This is the underside of a drone's tailplane, which spans 1,163 mm between two fins.

Datum: middle of the span, y aft from the elevators' hinge line.
- Section: leading edge at y = −105, rear face at y = −1, 8.65 mm deep below the centre plane, constant along the span.
- A leading-edge strip takes the first 7 mm, with a glue lap 6 mm wide behind that. A rear web gives an 8 mm glue face. Ribs stand between them.
- Two servo plates, 60 × 46 mm, lie just inside this skin, centred at x = ±306.75, y = −51, and must come out through it for service.
- Servo leads enter near x = ±560, y = −58.
- Air load on the tailplane: about 40 N. Outdoors, painted.
- Two a year.

The section is constant, so the skin bends in one direction only. A flat sheet can therefore be rolled to shape, and two a year don't justify a mould. I use 1.2 mm aircraft plywood, cut flat by laser with its openings and then rolled.

It starts at y = −98, behind the leading-edge strip, and runs to the rear face. That avoids rolling wood round the tight nose. Glued to the lap, ribs and rear web, it closes the lower half of the torsion box.

The servo windows are 61.2 × 47.2 mm, leaving 0.6 mm round each plate for paint and fitting. Corners of 4 mm radius avoid a start for cracks. At least 23 mm of skin stays ahead of and behind each window to carry shear past it. The leads get slots of 14 × 8 mm.

The part in CadQuery (millimetres):

```python
"""Tailplane lower skin."""

import math
import cadquery as cq

SKIN = 1.2
NOSE_STRIP = 7
HINGE_GAP = 1
REAR_HALF = 5.7
STAB_EXIT = (560, -58)
STAB_HALF = 581.5
STAB_ROW = (-105, 3, 8.5, -HINGE_GAP, REAR_HALF)
ELEVATOR_SPAN = (1, 578)
LINK = 42
SERVO_LUG_Y = (-27, 9)
CARRIER = (60, 46)
CARRIER_SCREW_X = (-43, 8.5)

SERVO_MIDDLE, CARRIER_X = sum(SERVO_LUG_Y) / 2, sum(CARRIER_SCREW_X) / 2
CARRIER_WINDOW = [side + 1.2 for side in CARRIER]
ELEVATOR_X = sum(ELEVATOR_SPAN) / 2


def foil(row, side, wall, start=0):
    """One face of an aerofoil as (y, z), from start behind the leading edge to the rear edge; wall moves it inward."""
    lead, nose, high, rear, end = row
    full, blunt = (high - 0.4 * end) / 0.38, math.sqrt(2 * nose * (rear - lead))
    first = math.sqrt(start / (rear - lead))

    def point(t):
        return cq.Vector(lead + (rear - lead) * t * t, t * t * end + t * (1 - t * t) * (full + (blunt - full) * (1 - t * t) ** 8))

    points = []
    for k in range(15):
        t = first + (1 - first) * k / 14
        way = (point(t + 1e-6) - point(t)).normalized()
        moved = point(t) + cq.Vector(way.y, -way.x) * wall
        points.append((moved.x if k < 14 else rear, side * moved.y))
    return points


# The section of the skin, from the leading edge's shoulder
outer, inner = (foil(STAB_ROW, -1, wall, NOSE_STRIP) for wall in (0, SKIN))
steps = list(range(len(outer)))
skin = (
    cq.Workplane("YZ")
    .workplane(offset=-STAB_HALF)
    .spline(outer, parameters=steps)
    .lineTo(*inner[-1])
    .spline(inner[::-1], parameters=steps)
    .close()
    .extrude(2 * STAB_HALF)
)

# Openings: servo carriers, lead exits
carrier_windows = (
    cq.Workplane("XY")
    .pushPoints([(way * (ELEVATOR_X - CARRIER_X), SERVO_MIDDLE - LINK) for way in (1, -1)])
    .rect(*CARRIER_WINDOW)
    .extrude(-40)
    .edges("|Z")
    .fillet(4)
)
exit_windows = (
    cq.Workplane("XY")
    .pushPoints([(way * STAB_EXIT[0], STAB_EXIT[1]) for way in (1, -1)])
    .slot2D(14, 8)
    .extrude(-40)
)

result = skin.cut(carrier_windows).cut(exit_windows)
```
